Light rods keep a pick robot's platform level, and each end of a rod needs an eye that holds a sealed ball bearing, 8 x 16 x 5 mm. The rod is a carbon tube, 15 mm outside and 13 inside, that starts 28 mm from the bearing's axis, in line with it and with the bearing's mid-plane. Each rod pushes and pulls with up to 430 N. At one joint the eye works in a slot 8.06 mm wide whose floor lies 10.1 mm from the axis; the slot opens to 16 mm beyond 16 mm from the axis. The bearing's inner ring is clamped, so the eye must touch neither side of the slot. At another joint a mounting lug overhangs the eye: its level underside lies 11 mm above the axis and ends 10.8 mm out from it, on the tube's side. The rod there rises past the lug's end by up to 22.5 degrees from the level. Yearly need: 800.

The slot decides the head of this piece. I make the eye 19 mm across, which clears the slot's floor by 0.6 mm and leaves 1.5 mm of metal round the bearing. It is 7 mm thick, half a millimetre clear on each side. The bearing goes in from one side against a 1 mm lip with a 14 mm bore.

At the other end a 12.7 mm spigot, 20 mm long, is bonded into the tube with 0.3 mm for the epoxy.

It starts as a turned blank of 7075 that swells to 21 mm at the eye; two flats and the outline are then milled. The flats run out in a 3 mm radius beyond the slot's narrow part. The eye passes 1.5 mm under the mounting lug. The neck is cranked to one side, away from the lug's lower corner, which stays 4 mm clear with the rod fully raised. It is about 10 x 7 mm at its smallest. There 430 N pulls some 4.5 mm off centre: 430/70 + 430 x 4.5/117 makes 23 MPa, low for 7075 even with the load reversing.

The part in CadQuery (millimetres):

```python
"""Rod eye."""

import math
import cadquery as cq

ROD_TUBE = (15, 13)
BOND = 0.3  # epoxy gap on the diameter
LEAD, SMALL_LEAD = 0.5, 0.3  # lead-in chamfers
PRESS = 0.02
ROD_BEARING, EYE_R, EYE_HALF, EYE_NECK, EYE_SPIGOT, EYE_BULGE, EYE_FILLET, EYE_LIP = (8, 16, 5), 9.5, 3.5, 28, 20, 21, 3, 14
EYE_FLARE, EYE_NOTCH, EYE_FLAT_START, EYE_HEEL = (25, 17), (15.5, -0.5), 24.5, 9.5


def tangent_from(point, radius, way):
    """Where a line from the point touches a circle about the origin; way 1 goes round anticlockwise."""
    turn = math.atan2(point[1], point[0]) + way * math.acos(radius / math.hypot(*point))
    return radius * math.cos(turn), radius * math.sin(turn)


def fitting_blank(tube_size, neck, spigot_length, flare, bulge, nose):
    """The turned blank of a tube end, along X: spigot, collar, and a swelling that holds the cranked eye."""
    spigot, collar, start = (tube_size[1] - BOND) / 2, tube_size[0] / 2, -neck - spigot_length
    return (
        cq.Workplane("XY")
        .polyline([(start, 0), (nose, 0), (nose, bulge / 2), (-flare[1], bulge / 2), (-flare[0], collar), (-neck, collar),
                   (-neck, spigot), (start + LEAD, spigot), (start, spigot - LEAD)])
        .close()
        .revolve(360, (0, 0, 0), (1, 0, 0))
    )


def flat(start, half, radius):
    """What the upper flat takes off a blank; it runs out in a radius."""
    return (
        cq.Workplane("XY")
        .box(100, 30, 30, centered=(False, True, False))
        .edges("<X and <Z")
        .fillet(radius)
        .translate((-start, 0, half))
    )


def rod_eye_blank():
    return fitting_blank(ROD_TUBE, EYE_NECK, EYE_SPIGOT, EYE_FLARE, EYE_BULGE, EYE_R + 1)


def rod_eye_outline():
    start, notch = -EYE_NECK - EYE_SPIGOT, (-EYE_NOTCH[0], EYE_NOTCH[1])
    rim, heel = (-EYE_FLARE[0], ROD_TUBE[0] / 2 + LEAD), (-EYE_FLARE[1], -EYE_HEEL)
    top, bottom = tangent_from(notch, EYE_R, -1), tangent_from(heel, EYE_R, 1)
    return (
        cq.Workplane("XY", origin=(0, 0, -10))
        .moveTo(*top)
        .lineTo(*notch)
        .lineTo(*rim)
        .lineTo(start, rim[1])
        .lineTo(start, heel[1])
        .lineTo(*heel)
        .lineTo(*bottom)
        .threePointArc((EYE_R, 0), top)
        .close()
        .extrude(20)
        .edges(cq.selectors.NearestToPointSelector((*notch, 0)))
        .fillet(3.5)
    )


waste = flat(EYE_FLAT_START, EYE_HALF, EYE_FILLET)

result = (
    rod_eye_blank()
    .intersect(rod_eye_outline())
    .cut(waste)
    .cut(waste.mirror("XY"))
    .copyWorkplane(cq.Workplane("XY", origin=(0, 0, EYE_HALF)))
    .cboreHole(EYE_LIP, ROD_BEARING[1] - PRESS / 2, EYE_HALF + ROD_BEARING[2] / 2)
    .edges(cq.selectors.NearestToPointSelector((0, 0, EYE_HALF)))
    .chamfer(SMALL_LEAD)
)
```
